Design the weather cover for the electronics of a crop-spraying drone, 300 a year, used in sun, rain and spray. It stands on an eight-sided plate, 146 mm from centre to flats and 179 mm to the sides across the arms. It is held by six M3 screws from above, into nuts at (±70, ±140.5) and (±140.5, 21). Heights count from that plate's top. Inside are a second plate, 137 and 159 mm to its sides, notched to a 12 mm radius round the axis of each of the six screws and up to 46 mm high, and a 54 × 40 mm controller at the centre that reaches 75 mm. Four arms leave on the diagonals through soft collars 72 mm wide and 52 mm high, centred 22 mm up. The builder's status lamp looks out of the middle of the front wall, toward -Y, 26 mm up. The cover may stand 150 mm tall and carries no load but handling and airflow.

ASA stands up to sunlight, and at 300 a year a sheet vacuum-formed over one simple tool suits a cover this size. It is trimmed and drilled afterwards.

Forming sets the shape. The sides lean 3 degrees so that the shell leaves its tool, and the outer edges are rounded to 5 mm. The wall is 1.5 mm. Flat facets meet at folds, which stiffen so thin a roof. The ridge stands 99 mm high and leaves more than 15 mm over the controller.

A flat brim, 145.5 mm to its flats, rests on the plate. At each screw a flute of 7 mm radius runs up the wall, so a screwdriver reaches the brim straight from above. The arches are open at the bottom and 0.8 mm larger than the collars, so the canopy drops over the fitted arms. An 8 mm hole in the front wall serves the lamp.

The model, in CadQuery:

```python
"""Canopy."""

import math
import cadquery as cq

ARM_ANGLES = (45, 135, 225, 315)
M3_CLEAR = 3.4
PLATE_GAP = 44
LOWER_HALF, LOWER_CORNER = 146, 179
CANOPY_WALL, CANOPY_ROUND, CANOPY_DRAFT = 1.5, 5, 3
CANOPY_HALF, CANOPY_CORNER, CANOPY_BRIM = 142, 173, 145.5
EAVE_H = 60
EAVE_FRONT, EAVE_SIDE = (100, -139, EAVE_H), (139, -100, EAVE_H)
BROW, BROW_MID, HIP = (99, -117, 73), (0, -126, 72), (117, -99, 72)
CROWN_NOSE, CROWN_FRONT, CROWN_REAR, RIDGE_FRONT, RIDGE_REAR = (0, -62, 90), (63, -10, 92), (63, 80, 92), (0, -5, 99), (0, 84, 99)
EAVE_REAR, EAVE_HAUNCH = (100, 139, 54), (139, 100, 56)
RUMP, TAIL, TAIL_SIDE = (99, 112, 69), (0, 124, 81), (55, 122, 77)
FLUTE_R, FLUTE_ROUND, FLUTE_X, FLUTE_Y, FLUTE_OUT = 7, 3, 70, 21, 142
RIM_SCREW = 140.5
RIM_SCREWS = [(sx * FLUTE_X, sy * RIM_SCREW) for sx in (1, -1) for sy in (1, -1)] + [(s * RIM_SCREW, FLUTE_Y) for s in (1, -1)]
LAMP_D, LAMP_H = 8, 26
COLLAR_BACK = 162
COLLAR_W = 72
COLLAR_H = 52
ARCH_PLAY = 0.8


def turned(point, angle):
    """A point of a sketch, turned about its origin."""
    c, s = math.cos(math.radians(angle)), math.sin(math.radians(angle))
    return (point[0] * c - point[1] * s, point[0] * s + point[1] * c)


def rod(start, way, d, length):
    """A cylinder from a point along a direction: a boss to add or a hole to subtract."""
    return cq.Solid.makeCylinder(d / 2, length, cq.Vector(start), cq.Vector(way))


def beyond(point, way):
    """A block that covers all that lies beyond a plane."""
    return cq.Workplane(cq.Plane(origin=point, normal=way)).rect(1200, 1200).extrude(600)


def blend(body, radius, where=lambda middle: True):
    """Rounds the edges at which two faces of the part still meet at an angle."""
    shape = body.val()

    def sharp(edge):
        middle = edge.positionAt(0.5)
        if not where(middle):
            return False
        n = [face.normalAt(middle) for face in edge.ancestors(shape, "Face").Faces()]
        return len(n) == 2 and n[0].dot(n[1]) < 0.9999

    return body.edges().filter(sharp).fillet(radius)


def octagon(half, corner, height):
    """The body's outline: a square whose corners are cut square to the arms."""
    diamond = cq.Workplane().rect(2 * corner, 2 * corner).extrude(height).rotate((0, 0, 0), (0, 0, 1), 45)
    return cq.Workplane().rect(2 * half, 2 * half).extrude(height).intersect(diamond).edges("|Z").fillet(6)


def arch(grow, start, length):
    """The opening round an arm's root, across the arm."""
    w, h = COLLAR_W + 2 * grow, COLLAR_H + 2 * grow
    plane = cq.Workplane("YZ", origin=(start, 0, PLATE_GAP / 2))
    return plane.slot2D(w, h).extrude(length).union(plane.center(0, -h / 2).rect(w, h).extrude(length))


def canopy_facets():
    """Three points of each facet of the canopy's roof, on the right half."""
    back = lambda p: (p[0], -p[1], p[2])
    left = lambda p: (-p[0], p[1], p[2])
    return [(EAVE_FRONT, BROW_MID, BROW), (EAVE_FRONT, EAVE_SIDE, BROW), (EAVE_SIDE, back(EAVE_SIDE), HIP),
            (BROW_MID, BROW, CROWN_NOSE), (BROW, CROWN_NOSE, CROWN_FRONT), (HIP, CROWN_FRONT, CROWN_REAR),
            (CROWN_NOSE, CROWN_FRONT, RIDGE_FRONT), (CROWN_FRONT, CROWN_REAR, RIDGE_REAR),
            (EAVE_REAR, EAVE_HAUNCH, RUMP), (EAVE_REAR, left(EAVE_REAR), TAIL), (EAVE_REAR, RUMP, TAIL_SIDE),
            (RUMP, TAIL_SIDE, CROWN_REAR), (TAIL, TAIL_SIDE, RIDGE_REAR)]


def canopy_body(inset):
    """The canopy as one solid, inset from its outer face; it runs on below the rim."""
    lean = math.radians(CANOPY_DRAFT)
    planes = []
    for k in range(8):
        x, y = turned((1, 0), 45 * k)
        reach = CANOPY_CORNER if k % 2 else CANOPY_HALF
        planes.append((cq.Vector(x * reach, y * reach, 0), cq.Vector(x * math.cos(lean), y * math.cos(lean), math.sin(lean))))
    for facet in canopy_facets():
        for side in (1, -1):
            a, b, c = (cq.Vector(side * x, y, z) for x, y, z in facet)
            normal = (b - a).cross(c - a).normalized()
            planes.append((a, normal if normal.z > 0 else normal * -1))

    core = cq.Workplane().box(400, 400, 200, centered=(True, True, False)).translate((0, 0, -20))
    for point, normal in planes:
        core = core.cut(beyond(point - normal * CANOPY_ROUND, normal))
    # the outer skin of the shell, filled
    skins = core.solids().val().shell([], CANOPY_ROUND - inset, kind="arc").Shells()
    body = cq.Workplane(obj=cq.Solid.makeSolid(max(skins, key=lambda s: s.Area())))

    for x, y in RIM_SCREWS:
        out = cq.Vector(0, math.copysign(1, y), 0) if abs(y) > abs(x) else cq.Vector(math.copysign(1, x), 0, 0)
        way = cq.Vector(0, 0, math.cos(lean)) - out * math.sin(lean)
        start = cq.Vector(x, y, 0) + out * (FLUTE_OUT - RIM_SCREW) - way * 30
        body = body.cut(rod(start, way, 2 * (FLUTE_R + inset), 130))
    body = body.cut(beyond((0, 0, -10), (0, 0, -1)))
    return blend(body, FLUTE_ROUND - inset, lambda p: p.z > -9)


canopy = (
    canopy_body(0)
    .cut(beyond((0, 0, 0), (0, 0, -1)))
    .union(octagon(CANOPY_BRIM, LOWER_CORNER, CANOPY_WALL))
    .cut(canopy_body(CANOPY_WALL))
)
canopy = canopy.newObject(canopy.faces("<Z").val().innerWires()[0].Edges()).fillet(2)

opening = arch(ARCH_PLAY, COLLAR_BACK - 15, 50)
for a in ARM_ANGLES:
    canopy = canopy.cut(opening.rotate((0, 0, 0), (0, 0, 1), a))
canopy = canopy.cut(rod((0, -LOWER_HALF, LAMP_H), (0, 1, 0), LAMP_D, 15))
canopy = canopy.cut(cq.Workplane().pushPoints(RIM_SCREWS).circle(M3_CLEAR / 2).extrude(3))

result = canopy
```
